At each elbow of a car jack, four arm ears meet on one pin, and the jack's 12 mm lead screw passes straight through the middle of that pin, square to it.

Distances along the pin from its centre, the same on both sides: ears lie from 11.5 to 14 mm and from 14.3 to 16.8 mm, all with 19.7 mm holes. Between them, either a 22.4 mm wide block bears on the pin or a 21 mm wide nut surrounds it, also with a 19.7 mm hole.

The block pushes or the nut pulls with up to 21 kN along the screw, and the ears hold against it. The ears swing on the pin through 64°. The pin must not wander out sideways. Greased screw, damp surroundings. The same part serves both elbows: 400,000 a year.

The screw that weakens the pin also keeps it in place. Once it is through the cross hole, the pin cannot slide out, so I leave the ends plain, with no heads or clips. The hole is 12.5 mm, which gives the screw 0.5 mm of play.

The pin is 19.5 mm thick, for 0.2 mm of play in the ears. Its weakest section is at the hole. With the 21 mm nut, the bending there is about 21 kN × 2.95 mm = 62 Nm on a section modulus of 115 mm³, or 540 MPa. Plain structural steel would yield. I use 23MnB4, quenched and tempered like a 10.9 bolt, which yields at about 900 MPa.

It is cropped and sized on a header, cross drilled while soft, then hardened and painted. The length is 41.6 mm, 4 mm beyond the outer ears at each end, and the edges are rounded to 0.8 mm.

The part in OpenSCAD (millimetres):

```openscad
// Trunnion pin. Along z; the screw passes along x.

$fn = 96;

SIDE_PLAY = 0.3;  // between painted walls
ARM_T = 2.5;
UPPER_W = 28;
LOWER_W = UPPER_W + 2 * (SIDE_PLAY + ARM_T);
// a plain pin that stands out of both ears; the screw through it keeps it in place
PIN_D = 19.5;
PIN_PROUD = 4;
PIN_R = 0.8;
PIN_L = LOWER_W + 2 * PIN_PROUD;
SCREW_HOLE = 12.5;

module screw_hole() {
    rotate([0, 90, 0])
        cylinder(d = SCREW_HOLE, h = 2 * PIN_D, center = true);
}

module pin() {
    rotate_extrude()
        intersection() {
            offset(r = PIN_R) offset(delta = -PIN_R)
                square([PIN_D, PIN_L], center = true);
            translate([0, -PIN_L / 2])
                square([PIN_D, PIN_L]);
        }
}

difference() {
    pin();
    screw_hole();
}
```
